- **Job:** the pivot on which the two legs of a 150 mm divider rock. It must keep both points in one plane.
- **Datum:** the pivot axis, and the mid-plane of the legs square to it.
- **Legs:** 2.8 mm thick, one on each side of the axis. Each has a 70° vee seat open towards the axis. Its flanks touch a 4.0 mm circle up to 0.5 mm from the mid-plane, then bevel out at 45° to a 5.8 mm circle at the leg's faces.
- The middle 1 mm of each seat is left as blanked and must not bear.
- **Load:** a spring and the adjusting screw press the seats together with about 140 N. Each leg swings 32°.
- A leg forced sideways must be caught after no more than 0.1 mm.
- The seats are unhardened carbon steel. Wear should fall on them.
- **Room:** 11 mm diameter, inside the spring's ends.
- Oily bench, steel dust. 20,000 a year.

The bevelled seats call for two facing cones. Each is cut at 45°, from 4.1 mm diameter up to 5.9 mm, so the spring wedges the legs between them without side play. Between the cones, a neck 3.6 mm in diameter and 1.1 mm wide stays 0.2 mm clear of the blanked part of the seats.

Beyond the cones stand two 9.5 mm heads, 2.9 mm apart. They clear a centred leg by 0.05 mm on each face and catch it if it is forced off. Their rims are 0.8 mm thick, and the outsides slope to a 2.5 mm flat. The whole roller is 6.9 mm long.

The material is 42CrMo4 bar, supplied at about 30 HRC. It is harder than the seats, so they bed in while the roller stays round. Both cones, the neck and the heads are turned in one chucking on the bar lathe, which keeps the cones on one axis. The roller is then tumbled and blackened.

The part in FreeCAD (millimetres):

```python
"""Fulcrum roller. A spool: the legs rock on the cones at both ends of its neck."""

import FreeCAD as App
import Part
from FreeCAD import Vector

LEG_T = 2.8  # 3 mm strip, ground on both faces
SEAT_D = 4
SEAT_BEVEL = 0.9
ROLLER_D, ROLLER_FLAT, ROLLER_EDGE = 9.5, 2.5, 0.3
ROLLER_RIM, ROLLER_CONE = 0.8, 1.2
NECK_D, NECK_W = 3.6, 1.1  # a relief between the cones, clear of the seats' blanked edge
GROOVE_W = LEG_T + 0.1  # the heads stand clear, and only stop a leg that is forced off the cones
ROLLER_L = GROOVE_W + 2 * (ROLLER_RIM + ROLLER_CONE)
CONE_D, CONE_L = SEAT_D + 2 * SEAT_BEVEL + GROOVE_W - LEG_T, (GROOVE_W - NECK_W) / 2

wall = GROOVE_W / 2
points = [(0, 0), (NECK_D / 2, 0), (NECK_D / 2, NECK_W / 2), (CONE_D / 2 - CONE_L, NECK_W / 2), (CONE_D / 2, wall),
          (ROLLER_D / 2, wall), (ROLLER_D / 2, wall + ROLLER_RIM), (ROLLER_FLAT / 2, ROLLER_L / 2),
          (0, ROLLER_L / 2), (0, 0)]
profile = Part.Face(Part.makePolygon([Vector(x, 0, z) for x, z in points]))
roller = profile.revolve(Vector(0, 0, 0), Vector(0, 0, 1), 360)
rim = [e for e in roller.Edges
       if isinstance(e.Curve, Part.Circle) and abs(e.Curve.Center.z - (wall + ROLLER_RIM)) < 1e-6]
roller = roller.makeFillet(ROLLER_EDGE, rim)
roller = roller.fuse(roller.mirror(Vector(0, 0, 0), Vector(0, 0, 1)))  # the rear head

result = roller
Part.show(result)
```
